- One of a pair of upright guides for a router's spindle slide.
- Two ball bushes of 12 mm bore run on it, with their centres 32 mm apart.
- It stands between two carriage plates whose faces are 160 mm apart. Each has a seat 12.03 mm wide and 6 mm deep. The lower plate has a hole for an M6 screw from below, while the upper seat is blind.
- Posts beside the guides set the distance between the plates, and the guides must not disturb it.
- A 50 N cut at the tool loads the lower bush with 150 N and the upper one with 125 N the other way.
- Dust and fine chips.
- Two in each machine, 1,000 a year.

Balls run directly on the surface, so it has to be hard and ground. Bought 12 mm shafting has both, and only the ends are worked: faced to length, chamfered 0.5 mm and tapped.

Between the seat floors there are 160 + 2 x 6 = 172 mm. The shaft is 171.5 mm long. The missing half millimetre guarantees that the top plate comes down on the posts and not on the shafts.

Only the lower end is tapped, M6 and 16 mm deep. One screw pulls the shaft onto its seat floor. The upper seat is blind and merely keeps the shaft from moving sideways.

The cut bends the shaft with less than 150 N x 32 mm = 4.8 N m. That gives under 4,800 / 170 = 28 MPa, which is little for this steel. The bushes fix the diameter, not strength.

The model, in FreeCAD:

```python
"""Z shaft."""

import FreeCAD as App
import Part
from FreeCAD import Vector

CORE_D = 5  # the core size of M6
SHAFT_D = 12
SHAFT_TAP = 16
CARRIAGE_H = 160
Z_SEAT = 6
Z_SHAFT_L = CARRIAGE_H + 2 * Z_SEAT - 0.5  # short of the upper seat's floor, so that the top plate sits on the posts

length = Z_SHAFT_L
tapped_ends = (-1,)

shaft = Part.makeCylinder(SHAFT_D / 2, length, Vector(0, 0, -length / 2))
shaft = shaft.makeChamfer(0.5, [e for e in shaft.Edges if isinstance(e.Curve, Part.Circle)])
for s in tapped_ends:
    end = Vector(0, 0, s * length / 2)
    inward = Vector(0, 0, -s)
    shaft = shaft.cut(Part.makeCylinder(3, SHAFT_TAP, end, inward))  # M6
    shaft = shaft.cut(Part.makeCylinder(CORE_D / 2, SHAFT_TAP + 3, end, inward))

result = shaft
Part.show(result)
```
